- Ties a plastic inlet box to the two posts under it.
- Datum: centre of the floor's underside, x toward the robot.
- Posts: 45 mm square, ending at the underside, at y = ±98, each with an M8 thread in its centre.
- Box: drops over the floor from above, 84 x 238 mm inside, its lower edge level with the underside. Its two inner walls, at y = ±42, stand 10 mm up and hold M3 threads at x = ±34.
- A robot pushes or pulls the inlet with 80 N along x, 70 mm up.
- The M8 screws go in before the box, the M3 screws after it, from below.
- Dry, indoors. Yearly need: 60.

A flat plate with six holes does this, so I laser-cut it from 10 mm 6061-T6, drill the holes in a jig and tumble it to break the edges. The box hides it, so it needs no coat.

At 83.2 x 236.8 mm it leaves 0.4 mm to the box at each long side and 0.6 mm at each end, to hold its walls in line. With 0.2 mm all round, some boxes wouldn't drop over it: the box is printed in PA12 and can come out 0.3% small, which is 0.7 mm over its length, and the laser can leave the plate 0.2 mm too long. Together that is 0.9 mm, which 0.4 mm of play wouldn't take, but 1.2 mm does. Two 9 mm holes take the M8 screws, with their heads on top. Four 3.4 mm holes under the inner walls let the box be screwed on from below, where nothing shows.

The push twists the strip between wall and post with about 2.6 N m each side. Over 83 x 10 mm that is 1 MPa, so strength doesn't decide the thickness. The box's inner walls stand 10 mm up, and the plate fills that height.

The part in CadQuery (millimetres):

```python
"""Inlet floor. Its underside, the brief's datum, lies at z = 308 here; x and y are the brief's."""

import cadquery as cq

CLEARANCE = {3: 3.4, 8: 9}
WALL = 3
POST_APART = 196
INLET_BOX = (90, 244, 134)
INLET_BOX_Z = 308
INLET_FLOOR = 10

POST_PLACES = [(0, -POST_APART / 2), (0, POST_APART / 2)]
BULKHEADS = (-42, 42)
FLOOR_SCREWS = [(x, y) for x in (-34, 34) for y in BULKHEADS]

result = (
    cq.Workplane("XY", origin=(0, 0, INLET_BOX_Z))
    .rect(INLET_BOX[0] - 2 * WALL - 0.8, INLET_BOX[1] - 2 * WALL - 1.2)  # with play for a box that is printed 0.3% small
    .extrude(INLET_FLOOR)
    .edges("|Z")
    .fillet(6)
    .faces(">Z")
    .workplane(origin=(0, 0, 0))
    .pushPoints(POST_PLACES)
    .hole(CLEARANCE[8])
    .pushPoints(FLOOR_SCREWS)
    .hole(CLEARANCE[3])
)
```
